- Job: the first segment of a soft strip on the ring finger of a glove. A line over its back lifts the finger.
- Needed lift: 2 N at the fingertip, 74.5 mm ahead of the knuckle joint, from a line pull of 16.7 N. Overload: 60 N.
- Datum: the knuckle joint at x = 0, z = 0 on the glove, fingertip toward −x.
- The line comes from an eye 6.5 mm behind the joint at z = 16.5. It must leave the segment at z = 11, inside a nylon tube of 2.5 mm outside diameter.
- Rear neighbour: a soft plate with its face at x = 2.5 and a pocket open below, 3.5 deep and 7.5 high, with a wedge recess 12 to 9 wide, 7 deep in all.
- Front neighbour: the next segment, whose joint is at x = −35. Its heel is 16 wide, 3 deep and 7 high, with a wedge 3.5 deep, 11 to 8 wide.
- Both bonds are 0.5 mm thick.
- The joint bends 90° down and 25° back.
- Quantity: 10 a year.

Leverage decides this shape. Two newtons at 74.5 mm are 149 N·mm. If the line ran level at z = 11, 9 mm above the middle of a 4 mm web, 16.7 N would give 150 N·mm at most, with nothing left for friction. So I let the line enter at z = 13.5 and slope down to 11. The lever becomes about 11.4 mm and the lift 16.7 × 11.4/74.5 = 2.6 N.

The roof follows the line, from about 16 mm high at the knuckle to 13.65 mm in front, with 1.4 mm of silicone over the tube. The sides stay upright and 16 mm apart.

The block is cast in silicone round its tube, together with its hinge: a web 4 mm thick with 5 mm free and 1 mm root radii. A heel with a wedge follows, and only that is bonded into the plate, where the line's pull presses it home. The front has a matching pocket, 0.5 mm larger than the next heel.

The model, in build123d:

```python
"""Ring base block."""

import math
from collections import namedtuple
from build123d import *

WEB, GAP, WEB_R = 4, 5, 1  # the flexure is as wide as the blocks; its thickness, its free length and the radius at its roots
HEEL, HEEL_HEIGHT, HEEL_R = 3, 7, 1.5  # as wide as the web; it takes the thrust, in a rebate that is open below
TENON, TENON_WIDTH, TENON_TIP, BOND = 3.5, 11, 8, 0.5  # a wedge behind the heel centres it; the thickness of the adhesive
BLOCK_WIDTH, EAVE, SHOULDER_R, BLOCK_END_R = 16, 7, 2, 1.2
TENDON_ARM = 9  # line above the middle of the web
LINE_Z = WEB / 2 + TENDON_ARM
TUBE_D = 2.5
TUBE_COVER = 1.4
TUBE_PROUD = 1
BAND_WIDTH, BAND, BAND_BACK = 6, 0.8, 0.42  # fingertip band, as stretched; its place is a share of the block's length
Strip = namedtuple("Strip", "blocks rise")
STRIPS = {"Long": Strip((36, 30, 22), 14.5), "Ring": Strip((30, 22, 18), 13.5), "Little": Strip((12, 18, 12), 13.5)}
TIP_LENGTHS = {strip.blocks[-1] for strip in STRIPS.values()}


def tube_length(length):
    return length + 2 * TUBE_PROUD


def tube_place(length, rise):
    """The rear mouth of a block's guide tube, with -x along it."""
    slope = math.degrees(math.atan2(rise - LINE_Z, length))
    return Pos(-(GAP + length) / 2, 0, (rise + LINE_Z) / 2) * Rot(0, -slope, 0) * Pos(tube_length(length) / 2, 0)


def band_x(length):
    return -GAP / 2 - length + round(BAND_BACK * length)


def block_section(line=LINE_Z, grow=0.0):
    """Upright sides, and a roof that rises over the guide tube."""
    half, crown = BLOCK_WIDTH / 2, TUBE_D / 2 + TUBE_COVER
    slope = math.atan2(line - EAVE, half) + math.asin(crown / math.hypot(half, line - EAVE))
    ridge = line + (crown + grow) / math.cos(slope)
    side, eave = half + grow, ridge - (half + grow) * math.tan(slope)
    with BuildSketch() as section:
        Polygon((-side, -grow), (side, -grow), (side, eave), (0, ridge), (-side, eave), align=None)
        fillet(section.vertices().group_by(Axis.Y)[1], SHOULDER_R + grow)
        fillet(section.vertices().sort_by(Axis.Y)[-1], crown + grow)
    return section.sketch


def block_ends(length, rise, grow=0.0):
    return [Plane.YZ.offset(-GAP / 2 - x) * block_section(line, grow) for x, line in ((0, rise), (length, LINE_Z))]


def heel(play=0.0):
    """A web's heel with its tenon, or with play their rebate, from the mouth at x = 0."""
    half, root, tip, back, end = (size + play for size in (BLOCK_WIDTH / 2, TENON_WIDTH / 2, TENON_TIP / 2, HEEL, HEEL + TENON))
    with BuildPart() as head:
        with BuildSketch():
            Polygon((0, -half), (back, -half), (back, -root), (end, -tip), (end, tip), (back, root), (back, half), (0, half), align=None)
        extrude(amount=HEEL_HEIGHT + play)
        if not play:
            fillet(head.edges().filter_by(Axis.X).group_by(Axis.Z)[-1], HEEL_R)
    return head.part


def serves_as_tip(length, rise):
    """Level blocks of one length come from one mould, wherever they lie."""
    return rise == LINE_Z and length in TIP_LENGTHS


def rebate(length):
    """Under a block's front: it takes the next web's heel, or at a fingertip the line's turns on the anchor."""
    return Pos(-GAP / 2 - length, 0) * heel(BOND)


def block(length, rise=LINE_Z, bored=True):
    """A block with the web of its own joint, and that web's heel."""
    ends, head, root = block_ends(length, rise), Pos(GAP / 2, 0) * heel(), GAP / 2
    groove = Plane.YZ.offset(band_x(length)) * (Rectangle(2 * BLOCK_WIDTH, 4 * LINE_Z) - block_section(grow=-BAND) - Rectangle(BLOCK_WIDTH - 2 * BAND, WEB))
    rooms = [rebate(length), *[tube_place(length, rise) * Rot(0, 90, 0) * Cylinder(TUBE_D / 2, 3 * length)] * bored]
    with BuildPart() as casting:
        loft(ends, ruled=True)
        rims = casting.faces().filter_by(Axis.X).edges()
        fillet([e for e in rims if e.center().Z > EAVE - SHOULDER_R], BLOCK_END_R)
        with BuildSketch(Plane.XZ):
            with Locations((root, 0)):
                Rectangle(GAP + BLOCK_END_R, WEB + WEB_R, align=(Align.MAX, Align.MIN))
            with Locations((0, WEB)):
                RectangleRounded(GAP, 2 * WEB, WEB_R, align=(Align.CENTER, Align.MIN), mode=Mode.SUBTRACT)
        extrude(amount=BLOCK_WIDTH / 2, both=True)
        add(head)
        if serves_as_tip(length, rise):
            extrude(groove, amount=BAND_WIDTH / 2, both=True, mode=Mode.SUBTRACT)
        for room in rooms:
            add(room, mode=Mode.SUBTRACT)
    return casting.part


def block_sizes(kind, k):
    """The length of block k, and the line's height at its rear."""
    return STRIPS[kind].blocks[k], LINE_Z if k else STRIPS[kind].rise


result = block(*block_sizes('Ring', 0))
```
